A rib across a sweeper's frame that carries electronics trays and plastic panels. Sizes are from the centre line (y) and the ground (z).

- Stands on two rails: tops at z 420, sides at y ±306 and ±346.
- Trays: M5 screws at y ±322, z 709 (front) and z 768 (rear), into threads in the rib. A sensor bridge: through-holes for M5 at y ±120, z 968.
- Panels, inner faces at about: side y ±417, z 676; hood y ±380, z 880; roof y ±300, z 1,004. Each has a 12 mm high M6 nut or spacer inside.
- Hood screws go in from outside, the others from inside. The others need 1.5 mm of setting each way.
- Cables and hoses pass through the middle.
- Load: about 15 kg, three times that on bumps.
- 300 a year.

Everything this rib holds lies near the outside, and the middle must stay open. So it is an arch: two limbs 65 to 90 mm wide and a crown about 70 mm deep, laser-cut from one 3 mm S235 sheet. At 450 N over two limbs, stress is no issue; position is.

Six tabs are bent from the edge, each to the angle of its panel. Those for side and roof panels have 9 mm holes, so M6 screws can shift by 1.5 mm. The hood's tabs have 8.7 mm holes for pressed-in nuts, as nobody can hold a nut once the hood is on.

The tray screws also go into pressed-in nuts, since 3 mm of sheet gives an M5 thread too few turns for repeated service.

Each foot stands on its rail, with a lug 25 mm down the outside to locate it for welding.

CAD program (CadQuery, mm):

```python
"""Second rib from the front. The solid lies flat: its x and y are the brief's y and z, and its z runs to the rear.
The functions for the body's skin work in the sweeper's own x (to the rear), y and z."""

import math
import cadquery as cq


def sin(a):
    return math.sin(math.radians(a))


def cos(a):
    return math.cos(math.radians(a))


def tan(a):
    return math.tan(math.radians(a))


SECTIONS = [
    (-1112, 250, 402, 488, 4, 0, 0), (-1112, 263, 389, 501, 4, 0, 0), (-1120, 278, 374, 516, 4, 0, 0), (-1118, 300, 352, 536, 4.2, 0, 0),
    (-1098, 338, 300, 570, 4.7, 12, 2), (-1065, 385, 240, 645, 5.1, 28, 8), (-1008, 420, 130, 768, 5.5, 48, 15), (-930, 436, 0, 917, 6.3, 61, 24),
    (-840, 445, -100, 1028, 6.6, 71, 32), (-720, 450, -130, 1056, 6.8, 79, 38), (-480, 452, -130, 1064, 6.7, 85, 41), (-200, 449, -130, 1060, 6.5, 92, 41),
    (50, 436, -100, 1043, 6.5, 90, 38), (190, 422, -30, 1022, 6.5, 83, 32), (265, 408, 40, 999, 7, 72, 26), (312, 384, 90, 952, 7.4, 55, 17),
    (333, 352, 125, 897, 8, 32, 9), (333, 326, 145, 870, 9, 14, 4)]
FIRST, LAST = 4, 14  # the rows between which the skin is one smooth surface
WALL = 4
BOND = 0.1
UNDER = WALL + BOND  # the panels on this rib lie one wall and a glue gap below the body's outer face
BRIDGE_Z = 990
TUBE = 40
INNER_Y = 306
FRAME_Z = 380
OUTER_Y = INNER_Y + TUBE
FRAME_TOP = FRAME_Z + TUBE
SHEET = 3
RIB_X, RIB_LUG = -560, 25
TAB_W = 30
NUT_H = 12
SET_HOLE = 9
CLEAR = {5: 5.5}
SHANK = {5: 6.4, 6: 8.7}  # clinch nuts
MOUNTS = [("z", 676, -1, 24, SET_HOLE),  # Liner
          ("y", 300, 1, 38, SET_HOLE),  # Roof
          ("z", 880, -1, 24, SHANK[6])]  # Hood, with screws that go in from outside
TRAY_Z = 745
SHELVES = {"Power tray": (TRAY_Z, 322, 36, SHANK[5]), "Computer tray": (TRAY_Z + 45, 322, 22, SHANK[5]),
           "Lidar bridge": (BRIDGE_Z, 120, 22, CLEAR[5])}  # top, screws' y, drop and hole


def blend(rows, u):
    """The row at u on the smooth curve that rows guide; u counts the rows."""
    k = int(u)
    t = u - k
    shares = ((1 - t) ** 3, 3 * t ** 3 - 6 * t * t + 4, -3 * t ** 3 + 3 * t * t + 3 * t + 1, t ** 3)
    return [sum(s * v for s, v in zip(shares, column)) / 6 for column in zip(*rows[k - 1:k + 3])]


def oval(turn, full):
    """A point of a rounded square: across from -1 to 1, up from 0 to 1."""
    out = (abs(sin(turn)) ** full + abs(cos(turn)) ** full) ** (-1 / full)
    return sin(turn) * out, (1 - cos(turn) * out) / 2


def skin_point(u, turn):
    """turn runs from 0 at the keel over the left side to 180 at the crown, and on over the right side to 360."""
    x, half, bottom, top, full, lean, crown = blend(SECTIONS, u)
    across, up = oval(turn, full)
    return cq.Vector(x, -across * (half - lean * up ** 3), bottom + (top - bottom) * up - crown * (across * up) ** 2)


def section(u, count=22):
    """The skin's outline at u, in four splines with count steps each."""
    step = 90 / count
    edges = []
    for start in (0, 90, 180, 270):
        points = [skin_point(u, start + k * step) for k in range(count + 1)]
        tangents = [(skin_point(u, turn + 0.01) - skin_point(u, turn - 0.01)) * (step / 0.02) for turn in (start, start + 90)]
        edges.append(cq.Edge.makeSpline(points, tangents=tangents, parameters=[float(k) for k in range(count + 1)], scale=False))
    return cq.Wire.assembleEdges(edges)


SKIN = cq.Solid.makeLoft([section(k / 3) for k in range(3 * FIRST, 3 * LAST + 1)])


def spot(start, way):
    """Where a line from outside meets the skin: the point and the normal that points out."""
    start, way = cq.Vector(start), cq.Vector(way)
    line = cq.Edge.makeLine(start, start + way * 1200)
    hit = min(line.intersect(SKIN).Vertices(), key=lambda v: (v.Center() - start).Length)
    face = min(SKIN.Faces(), key=lambda f: f.distance(hit))
    normal = face.normalAt(hit.Center()).normalized()
    return hit.Center(), normal if normal.dot(way) < 0 else normal * -1


def trace(angles, depth):
    """Points of the rib's plane below the skin: a fan from the side to the middle."""
    hub, points = cq.Vector(RIB_X, 0, 640), []
    for a in angles:
        way = cq.Vector(0, -cos(a), sin(a))
        point, normal = spot(hub + way * 1200, way * -1)
        point = point - normal * depth
        points.append(cq.Vector(-point.y, point.z))
    return points


def mount(how, value, way, reach):
    """On the left: the point below the nut that holds a panel, and the skin's normal there."""
    target = RIB_X + (SHEET if way < 0 else 0) + way * reach
    x = target
    for _ in range(3):
        point, normal = spot((x, -600, value), (0, 1, 0)) if how == "z" else spot((x, -value, 1200), (0, 0, -1))
        point = point - normal * (WALL + UNDER + NUT_H + BOND)
        x += target - point.x
    return point, normal


def rib_tab(point, normal, way):
    """A tab that lies under the nut at point: the ends of its root, its way out, the bend's angle and the screw's distance from the bend."""
    out = cq.Vector(0, normal.y, normal.z).normalized()
    leg = ((cq.Vector(1, 0, 0) - normal * normal.x) * way).normalized()
    angle = math.degrees(leg.getAngle(out))
    reach, setback = (point.x - RIB_X - (SHEET if way < 0 else 0)) / leg.x, 2 * SHEET * tan(angle / 2)
    root = point - leg * reach - out * setback
    root, out = cq.Vector(-root.y, root.z), cq.Vector(-out.y, out.z)
    along = cq.Vector(-out.y, out.x) * (TAB_W / 2)
    return root - along, root + along, out, way * angle, reach - setback


def tab_run(a, b, out):
    """The corners of a plate's edge round the root of a tab."""
    return [a - out * 7 - (b - a) * 0.2, a - out * 7, a, b, b - out * 7, b - out * 7 + (b - a) * 0.2]


def fold_tab(a, b, out, angle, reach, hole):
    """A bend and a flat leg with a hole, on the plate's edge from a to b. A positive angle folds up."""
    up = cq.Vector(0, 0, 1)
    pivot = 2 * SHEET if angle > 0 else -SHEET
    bend = (
        cq.Workplane(cq.Plane(origin=a, xDir=b - a, normal=out))
        .rect(TAB_W, SHEET, centered=False)
        .revolve(abs(angle), (0, pivot, 0), (-1 if angle > 0 else 1, pivot, 0))
    )
    length = reach + 12
    normal = up * cos(angle) - out * sin(angle)
    flat = (
        cq.Sketch()
        .rect(length, TAB_W)
        .vertices(">X")
        .fillet(5)
        .reset()
        .push([(length / 2 - 12, 0)])
        .circle(hole / 2, mode="s")
        .reset()
    )
    leg = (
        cq.Workplane(cq.Plane(origin=a + up * pivot - normal * pivot, xDir=out * cos(angle) + up * sin(angle), normal=normal))
        .center(length / 2, TAB_W / 2)
        .placeSketch(flat)
        .extrude(SHEET)
    )
    return bend.union(leg)


def rib_foot(edge):
    return [(INNER_Y, FRAME_TOP), (OUTER_Y + 0.5, FRAME_TOP), (OUTER_Y + 0.5, FRAME_TOP - RIB_LUG), (OUTER_Y + 12, FRAME_TOP - RIB_LUG), (OUTER_Y + 12, FRAME_TOP), (edge, FRAME_TOP)]


def make_second_rib():
    tabs = [(*rib_tab(*mount(how, value, way, reach), way), hole) for how, value, way, reach, hole in MOUNTS]
    edge = trace((-12, 8, 24, 36, 46, 58, 72), 42)
    runs = [[p] for p in edge if all((p - (a + b) * 0.5).Length > 48 for a, b, *_ in tabs)] + [tab_run(a, b, out) for a, b, out, *_ in tabs]
    outer = [(p.x, p.y) for run in sorted(runs, key=lambda run: math.atan2(run[0].y - 640, run[0].x)) for p in run]
    top = outer[-1][1] - 70
    shoulder = (INNER_Y - 10, min(top - 90, 850))
    half = [(140, top), shoulder, (INNER_Y, 700), *rib_foot(outer[0][0]), *outer]

    # plate
    part = cq.Workplane("XY").polyline(half + [(-x, y) for x, y in reversed(half)]).close().extrude(SHEET)
    for (x, y), radius in (((140, top), 120), (shoulder, 150)):
        part = (
            part.edges("|Z")
            .filter(lambda e: math.hypot(abs(e.Center().x) - x, e.Center().y - y) < 0.01)
            .fillet(radius)
        )

    # screws of the shelves
    for z, y, drop, hole in SHELVES.values():
        part = part.cut(cq.Workplane("XY").pushPoints([(-y, z - drop), (y, z - drop)]).circle(hole / 2).extrude(SHEET))

    # tabs for the panels
    for a, b, out, angle, reach, hole in tabs:
        tab = fold_tab(a, b, out, angle, reach, hole)
        part = part.union(tab).union(tab.mirror("YZ"))
    return part


result = make_second_rib()
```
